Each leg of a gantry stands inside a sheet cover made in a front and a rear half. The halves need closing on top, around the leg's head plate.

Datum: the rail's centre line (x) and the leg's middle (y); the front half is described.
- The cover's outline runs from x = -130 to 410 and out to y = -590. Its outer corners are cut off by 90 in x and 110 in y.
- The head plate fills x up to 230 and reaches y = -130 in front and 150 behind.
- Just under the lid, a 5 mm steel rim follows the wall, 2 to 30 inside the outline.
- The crossbeam's end leaves a gap of only 5 above the cover, so the lid must slide out sideways, over a shield whose top is level with the lid's.
- Front and rear halves exist on both legs, as mirror images.
- It keeps out dust and sparks. 160 a year.

A lid with folded edges would have to be made left- and right-handed. A flat 2 mm sheet of DC01 can be turned over, so one laser-cut shape serves the front of both legs and another the rear, 80 a year of each, and it slides out once lifted 3 mm.

The outline matches the cover's wall. The notch for the head plate runs to x = 232 and, in the front lid, to y = -132, which is 2 mm beyond the plate. Behind, the plate reaches 150, so the rear lid's notch is 152 deep. With that notch in front too, one shape would do for all four places, but it would leave a slot 22 mm wide and about 360 mm long there, open to dust and sparks. The front cover's wall has a notch of its own for the plate, which runs to y = -152 and leaves an opening 22 mm wide and 20 mm high under the lid; the wall's designer is asked to end it at y = -132 as well. The lid stops 0.5 short of the leg's middle, leaving 1 mm between the two halves.

Four 5.5 mm holes lie 15 inside the edge, near the middle of the rim's width, for M5 button screws into the rim. Two are on the long sides and two at the end, which holds the sheet down along its three outer sides.

The model, in OpenSCAD:

```openscad
// Cover lid.

$fn = 96;
eps = 0.01;

HEAD_PLATE_X = [-515, 230];
HEAD_PLATE_FRONT = -130;
COVER_X = [-130, 410];
COVER_Y = 590;
COVER_CHAMFER = [90, 110];
SHEET = 2;
COVER_PLAN = [
    [COVER_X[0], -0.5],
    [COVER_X[0], COVER_CHAMFER[1] - COVER_Y],
    [COVER_X[0] + COVER_CHAMFER[0], -COVER_Y],
    [COVER_X[1] - COVER_CHAMFER[0], -COVER_Y],
    [COVER_X[1], COVER_CHAMFER[1] - COVER_Y],
    [COVER_X[1], -0.5]
];
CLEAR = 5.5;  // clearance hole for M5
LID_SCREWS = [
    [COVER_X[0] + 15, -250],
    [COVER_X[1] - 15, -250],
    [20, 15 - COVER_Y],
    [260, 15 - COVER_Y]
];

// Its notch runs 2 beyond the head plate's end.
module cover_lid(plate_end) {
    linear_extrude(SHEET, center = true)
        difference() {
            polygon(COVER_PLAN);
            translate([COVER_X[0] - eps, plate_end - 2])
                square([HEAD_PLATE_X[1] + 2 - COVER_X[0] + eps, 2 - plate_end]);
            for (p = LID_SCREWS)
                translate(p) circle(d = CLEAR);
        }
}

cover_lid(HEAD_PLATE_FRONT);  // the front lid
```
